Two equal covers close the sides of a robot's wrist, one over a belt drive and one over a turning cable drum. The wrist is rated IP54 and works in coolant mist.

Heights are from the casting's rim. Its outline is two arcs joined by tangents: 74 mm radius about the bend axis, and 68 mm about a point 158 mm behind it. With x forward from the bend axis, M4 threads are at (68, 0), (0, ±68), (−158, ±62) and (−220, 0).

A foam gasket, 3 mm thick, lies on the rim, with 8 mm holes at the screws. It must end up 2 mm thick, however hard the screws are tightened. On the belt side, screw heads stand 9 mm high on the bend axis and 152.5 mm behind it. On the other side, the drum is 80 mm across, centred on the bend axis, and 10 mm high. Keep 2 mm clear of both. We need 2,000 covers a year.

The seal decides the details. The foam must be squeezed from 3 to 2 mm and no further, and a moulded foot through the gasket would give way under a hard screw. An M4 screw at its usual 3 N·m pulls with about 3 / (0.2 × 0.004) = 3,750 N. On a foot 8 mm outside and 4.5 mm inside, or 34 mm², that is about 109 MPa, and ABS yields at about 40 MPa. So each screw passes through a steel sleeve, 6 mm long with a 4.5 mm bore, which stands on the casting, and an 8 mm washer lies under the screw's head. The sleeve's lowest 1.9 mm is a collar, 8 mm wide, in the gasket's hole. The 4.1 mm above it is a neck, 6.4 mm wide, in a 6.5 mm hole in the cover.

The sleeve carries the screw's pull to the casting. Its collar presses there with 109 MPa, which heat-treated aluminium bears; a plain 6.5 mm sleeve has half the area, and its 217 MPa could dent the rim. The neck carries about 230 MPa, so the sleeve is turned from drawn steel bar, which yields above 400 MPa. The foam lifts the cover's 4 mm of plastic against the washers, 6 mm above the rim. That leaves 6 − 4 = 2 mm for the foam, and every cover seals alike. The 0.1 mm between collar and cover spares the ABS a lasting load, under which coolant can crack it. The sleeves are set in the gasket's holes before the cover goes on.

The shell is 14 mm high with a wall of about 3 mm. Its ceiling lies 2 + 11 = 13 mm above the rim, which leaves 3 mm over the drum and 4 mm over the screw heads. The outline is symmetrical about its long axis, so one mould serves both sides.

ABS, injection moulded, suits 2,000 a year and gives screw wells and shell in one piece. The sides step inward toward the top, so the part leaves the mould freely. Each screw sits in a flared well, 8.6 mm wide at its floor, which is 4 mm thick.

The part in FreeCAD (millimetres):

```python
"""Wrist cover. z = 0 is the shell's underside, 2 mm above the casting's rim; steel sleeves round the screws stand on the rim."""

import math
import FreeCAD as App
import Part
from FreeCAD import Vector

COVER_WALL, COVER_SEAT = 3, 4
FORK_R = 74
FORK_TAIL = -158
FORK_TAIL_R = 68
SLEEVE_HOLE = 6.5  # for the 6.4 mm neck of the steel sleeve round each screw
WRIST_COVER_ROWS = [(0, 0), (6, 0.3), (9, 3), (9.5, 11.5), (14, 13.5)]  # height, inset


def polar(r, angle):
    return Vector(r * math.cos(math.radians(angle)), r * math.sin(math.radians(angle)), 0)


def teardrop(a, ra, b, rb):
    """Two circles and their common tangents."""
    way = math.degrees(math.atan2(b.y - a.y, b.x - a.x))
    spread = math.degrees(math.acos((ra - rb) / (b - a).Length))
    first = [a + polar(ra, way + turn) for turn in (spread, 180, -spread)]
    second = [b + polar(rb, way + turn) for turn in (-spread, 0, spread)]
    return Part.Wire([
        Part.Arc(*first).toShape(),
        Part.LineSegment(first[2], second[0]).toShape(),
        Part.Arc(*second).toShape(),
        Part.LineSegment(second[2], first[0]).toShape(),
    ])


WRIST_COVER_SCREWS = [
    Vector(FORK_R - 6, 0, 0),
    Vector(0, FORK_R - 6, 0),
    Vector(FORK_TAIL, FORK_TAIL_R - 6, 0),
    Vector(FORK_TAIL - FORK_TAIL_R + 6, 0, 0),
    Vector(FORK_TAIL, 6 - FORK_TAIL_R, 0),
    Vector(0, 6 - FORK_R, 0),
]


def fork_outline(inset, z):
    return teardrop(Vector(0, 0, z), FORK_R - inset, Vector(FORK_TAIL, 0, z), FORK_TAIL_R - inset)


def wells(shape, spots, d, floor, high, flare):
    """Cuts the flared wells in which a cover's screws sit."""
    height = high - floor
    top_r = d / 2 + height * math.tan(math.radians(flare))
    return shape.cut([Part.makeCone(d / 2, top_r, height, spot + Vector(0, 0, floor)) for spot in spots])


def wrist_cover_body(wall=0):
    shifts = ((0, 1), (0.4, 1), (1, 0.4), (1, 0.65), (1, 0.65))  # of each row, down and in, by the wall
    outlines = [
        fork_outline(inset + wall * inward, z - wall * down)
        for (z, inset), (down, inward) in zip(WRIST_COVER_ROWS, shifts)
    ]
    shape = Part.makeLoft(outlines, True, True)
    top = WRIST_COVER_ROWS[-1][0] - wall
    shape = shape.makeFillet(4 - wall, [e for e in shape.Edges if e.CenterOfMass.z > top - 0.01])
    shape = wells(shape, WRIST_COVER_SCREWS, 8.6 + 2 * wall, COVER_SEAT if not wall else -1, 20, 3)
    return shape.removeSplitter()


spots = WRIST_COVER_SCREWS

part = wrist_cover_body().cut(wrist_cover_body(COVER_WALL))
part = part.cut([Part.makeCylinder(SLEEVE_HOLE / 2, COVER_SEAT, spot) for spot in spots])

result = part.removeSplitter()
Part.show(result)
```
